One long side of a toaster needs a smooth cover between a steel band, which forms top and ends, and the base. Measure from the toaster's middle and the worktop. The band's outline stands 183.5 mm out at height 23, leans in by 2.5°, and turns through R54 shoulders into a roof 182 mm high that falls 2.5° each way from an R2100 crown. The cover's edge lies 0.5 mm inside this outline, against six 0.4 mm walls whose outer faces are 61.3 mm from the mid-plane. Each wall has a slot 6.8 mm long: 15 and 85 mm up each end from height 23, and on the roof 102 mm either side of the middle. The foot stands on ledges at height 23, inside a rim 83.7 mm out at the middle, with R2300 sides and R14.8 corners. Hands press on it, and warm air rises behind. Mains leads run behind it too, so it must be earthed through the band, which is earthed itself. 400,000 a year.

A large thin cover that hands press on must not pop in and out. I draw it from 0.4 mm zinc-coated steel, DC01+ZE25/25, trim it, mask its tabs and paint it. The face is domed both ways: R2300 along its length, to follow the base's rim, and R1800 in height. Its highest point lies 83 mm out, which leaves 0.7 mm or more to the rim.

The face runs into the skirt through a 14 mm radius, 35 times the sheet, so the draw is gentle and the foot's corners fit the base. The skirt ends at 61.3 mm and bears on the band's six walls.

Six tabs, 6 mm wide, continue from that edge through the slots and fold over by 3 mm. No screw shows, and the paint is not heated by welding. But paint on the tabs would part the cover from the earthed band, and a mains lead that came loose behind it could then make it live. So both faces of all six tabs are masked before painting, from the skirt's edge to the tip, and each cover's path to earth is to be tested in production: 0.1 ohm at most. Uncoated DC01 would rust there and could lose the contact in time, hence the zinc. The foot is left open, since the base's rim hides it. All tab places are symmetrical about the middle, so one pressing serves either side after a half turn.

CAD program (CadQuery, mm):

```python
"""Side panel."""

from math import cos, radians, sin, sqrt, tan
import cadquery as cq

SHEET = 0.4  # DC01+ZE25/25: the zinc keeps the unpainted tabs from rusting
TAB_W, TAB_FOLD, TAB_R = 6, 3, 0.25  # folded tabs
HEIGHT, SEAT_Z, END_X, BAND_Y = 182, 23, 183.5, 60.5
LEAN, SHOULDER_R, CROWN_R = 2.5, 54, 2100  # ends and roof both lean by LEAN
APEX_Z = HEIGHT + CROWN_R * (1 / cos(radians(LEAN)) - 1)
RIM_Y, RIM_INSET = BAND_Y + 2 * SHEET, SHEET + 0.1
PANEL_Y, PANEL_EDGE_R, BULGE_R, DOME_R, DOME_Z = 83, 14, 2300, 1800, 45
LUG_UP = (15, 85)
LUG_X = 102
END = cq.Plane((END_X, 0, SEAT_Z), (0, 1, 0), (cos(radians(LEAN)), 0, sin(radians(LEAN))))  # the band's end at +X


def tab(root, along, fold, grip):
    """A tab that passes through a sheet and is folded over it, grip beyond its root."""
    t = SHEET / 2
    rise, r = grip + t, TAB_R + t
    return (
        cq.Workplane(cq.Plane(root, along, along.cross(fold)))
        .moveTo(0, -t)
        .lineTo(rise - r, -t)
        .tangentArcPoint((rise + t, r), relative=False)
        .lineTo(rise + t, TAB_FOLD)
        .lineTo(rise - t, TAB_FOLD)
        .lineTo(rise - t, r)
        .tangentArcPoint((rise - r, t), relative=False)
        .lineTo(0, t)
        .close()
        .extrude(TAB_W / 2, both=True)
    )


def arch(inset, z0):
    """The shell seen from the side, inset from the band's outer face, down to z0."""
    c, s, slope = cos(radians(LEAN)), sin(radians(LEAN)), tan(radians(LEAN))
    x = (END_X - slope * (APEX_Z - SEAT_Z)) / (1 - slope ** 2)
    # centres and radii of the shoulders and the crown
    k = SHOULDER_R / (c + s)
    u, v, r = x - k, APEX_Z - slope * x - k, SHOULDER_R - inset
    crown_z, crown_r = HEIGHT - CROWN_R, CROWN_R - inset
    foot = END_X + slope * (SEAT_Z - z0) - inset / c
    mid = r * sqrt(0.5)
    return (
        cq.Workplane("XZ")
        .moveTo(foot, z0)
        .lineTo(u + r * c, v + r * s)
        .threePointArc((u + mid, v + mid), (u + r * s, v + r * c))
        .lineTo(crown_r * s, crown_z + crown_r * c)
        .threePointArc((0, crown_z + crown_r), (-crown_r * s, crown_z + crown_r * c))
        .lineTo(-u - r * s, v + r * c)
        .threePointArc((-u - mid, v + mid), (-u - r * c, v + r * s))
        .lineTo(-foot, z0)
        .close()
        .extrude(-100)
    )


def lug_places():
    """Points on the band's outer face where a panel's tab holds, each with its inward direction, at the right."""
    lean = radians(LEAN)
    right = [(END.toWorldCoords((0, up)), END.zDir * -1) for up in LUG_UP]
    right += [(cq.Vector(LUG_X, 0, APEX_Z - LUG_X * tan(lean)), cq.Vector(-sin(lean), 0, -cos(lean)))]
    return right


def dome(inset):
    """The solid that a side panel is drawn over, inset from its outer face."""
    low, high = -20, HEIGHT + 10
    axis_y = PANEL_Y - BULGE_R

    def front(z):
        return PANEL_Y - DOME_R + sqrt((DOME_R - inset) ** 2 - (z - DOME_Z) ** 2)

    return (
        cq.Workplane("YZ")
        .moveTo(30, low)
        .lineTo(front(low), low)
        .threePointArc((front(DOME_Z), DOME_Z), (front(high), high))
        .lineTo(30, high)
        .close()
        .revolve(12, (axis_y, 0), (axis_y, 1))
        .rotate((0, axis_y, 0), (0, axis_y, 1), -6)
        .intersect(arch(RIM_INSET + inset, 5))
        .faces(">Y")
        .edges("not <Z")
        .fillet(PANEL_EDGE_R - inset)
    )


panel = (
    dome(0)
    .cut(dome(SHEET))
    .intersect(cq.Workplane("XY", origin=(0, RIM_Y, SEAT_Z)).box(400, 100, HEIGHT, centered=(True, False, False)))
)
# The tabs earth the panel through the band: mask both faces before painting, from the skirt's edge to the tip.
# Test each panel's path to earth: 0.1 ohm at most.
for point, inward in lug_places():
    root = point + inward * (RIM_INSET + SHEET / 2) + cq.Vector(0, RIM_Y + 0.3, 0)
    lug = tab(root, cq.Vector(0, -1, 0), inward, SHEET + 0.3)
    panel = panel.union(lug).union(lug.mirror("YZ"))

result = panel
```
